Two identification tags have to hang from a cable tie on a transformer. The tie is already closed and tight when they are added, so the connecting piece must open and shut.

The tie's strap is 4.8 mm wide and 1.3 mm thick. One tag is 0.8 mm thick, the other 0.4 mm; each has a 3 mm hole centred 5 mm from its edges. Both must swing freely enough to be read. The load is a few grams, plus an occasional pull by hand. The surroundings are damp and sometimes oily, and the piece must not rust onto the print. It is closed with pliers at the bench. One per transformer makes 2,000 a year.

A plain jump ring does this: twisted open sideways, hooked through strap and tags, and twisted shut until its ends butt.

I bend it from 1.5 mm soft stainless 304 wire, which won't rust in damp boards and yields to pliers. The wire takes up half of the 3 mm holes, so both tags swing.

The mean radius is 6 mm, for 10.5 mm inside. The ring has to span the strap's 4.8 mm and the 3.5 mm of tag between hole and edge, 8.3 mm together, so 2.2 mm is left for movement.

The pull by hand sets the wire's thickness. With the joint at one side, the other side takes the whole pull on a lever of 6 mm, and soft 304 wire of 0.7 mm, which yields at about 205 N/mm², would bend open at about 2 N. Wire of 1.5 mm bears 205 × 1.5³ / 6 = 115 N·mm, so it bends open at about 19 N. It starts to yield at about 10 N, the weight of a kilogram, which is enough for a tug at a tag to read it. A wrench harder than 19 N still opens the ring.

The model, in FreeCAD:

```python
"""Tag ring. A jump ring, closed with its ends butted."""

import FreeCAD as App
import Part
from FreeCAD import Vector

RING_R, RING_WIRE = 6, 1.5  # thick enough to stay shut when a tag is pulled by hand

result = Part.makeTorus(RING_R, RING_WIRE / 2, Vector(0, 0, 0), Vector(0, 0, 1))
Part.show(result)
```
